A rover's suspension lever is a 2 mm steel plate with a 10.1 mm hole. It needs a bearing that keeps it square while it swings 25° on a fixed, greased steel journal.

The journal is 6.94 mm in diameter and 13.8 mm long between two end faces. Measured from the inner end face, the lever's near side should lie 6.5 to 6.8 mm out. The lever must come off its bearing for replacement.

The wheel pushes up with at most 33 N, about 30 mm outboard of the journal's middle. A spring pulls with up to 106 N, about 17 mm inboard of it. Expect dust, and no oiling between services. The rover has eight, so 12,000 a year.

Length is what this bearing is for. On a 6.94 mm journal, a 7 mm bore has 0.06 mm of play. In the 2 mm lever alone that would let it tilt by 1.7°; over a hub 13.5 mm long, whose bore bears on 12.9 mm between its chamfers, it is 0.27°. The hub leaves 0.3 mm of end float.

It is turned from C360 brass, which cuts fast and runs well on greased steel, and the bore is reamed.

The lever rests on a shoulder 6.5 mm from the inner end, where the 13 mm body drops to 10 mm. A thin nut on an M10 × 0.75 thread clamps it there, set with medium thread locker so that it doesn't shake loose but still comes off with a spanner. The fine thread leaves about 1 mm of wall over the bore; standard M10 × 1.5 would leave under 0.6 mm. Both ends have 0.3 mm chamfers, which help the hub onto its journal.

The model, in build123d:

```python
"""Arm hub. The arm's long bearing; a thin nut clamps the arm to its shoulder."""

from build123d import *

EDGE = 0.3  # lead-in chamfers
ARM_HUB_D, ARM_HUB_BODY, ARM_HUB_L, ARM_HUB_BORE = 13, 6.5, 13.5, 7
ARM_HUB_THREAD = 10
UP = (Align.CENTER, Align.CENTER, Align.MIN)

with BuildPart() as hub:
    Cylinder(ARM_HUB_D / 2, ARM_HUB_BODY, align=UP)
    Cylinder(ARM_HUB_THREAD / 2, ARM_HUB_L, align=UP)
    Cylinder(ARM_HUB_BORE / 2, ARM_HUB_L, align=UP, mode=Mode.SUBTRACT)
    ends = hub.edges().filter_by(GeomType.CIRCLE).group_by(Axis.Z)
    chamfer(ends[0] + ends[-1], EDGE)

result = hub.part
```
